Filler wire of 0.8 to 1.6 mm reaches the weld through a straight tube under the welding head. The tube also sets how far forward the wire's tip stands, over 18 mm.

From front to back the tube carries:

- a tip nut, M8 × 1, which takes 5.5 mm of the tube and presses a 6.6 mm tip flange against its front face;
- the 18 mm of adjustment;
- a nut 6.8 mm long, a washer of 1.6, a holder 9 mm long with an 8.1 mm hole, and again washer and nut;
- a liner coupling, M8 × 1, which takes 5.1 mm.

The wire's 5 mm liner should stop against the tube's rear face. The tip's entry funnel is 3.2 mm wide. Heat and spatter come from the weld ahead. 1,500 tubes a year.

All the nuts and the coupling use M8 × 1, so the thread runs the whole length and the nuts can stand anywhere. The length is the sum of what sits on the tube: 5.5 + 18 + 25.8 + 5.1, rounded up to 54.5 mm.

The bore is 3 mm. It passes 1.6 mm wire freely and leads into the tip's 3.2 mm funnel without a step that could catch the wire. It is also smaller than the 5 mm liner, which therefore stops on the rear face. About 1.9 mm of wall remains under the thread.

I turn it from brass C360 bar, which drills and threads cleanly at this length, and nickel-plate it. Both ends have 0.7 mm chamfers to start the nuts. The tube is the same from either end, so it cannot be fitted backwards.

The model, in OpenSCAD:

```openscad
// Wire tube.

$fn = 96;

WIRE_TUBE_L = 54.5;

// (x, diameter), from front to back
outside = [[0, 6.6], [0.7, 8], [WIRE_TUBE_L - 0.7, 8], [WIRE_TUBE_L, 6.6]];
inside = [[0, 3], [WIRE_TUBE_L, 3]];

// Revolves (x, diameter) points about the x axis.
module spin(points) {
    rotate([0, 90, 0])
        rotate_extrude()
            polygon([for (p = points) [p[1] / 2, p[0]]]);
}

module turn(outside, inside) {
    spin(concat(outside, [for (i = [len(inside) - 1 : -1 : 0]) inside[i]]));
}

turn(outside, inside);
```
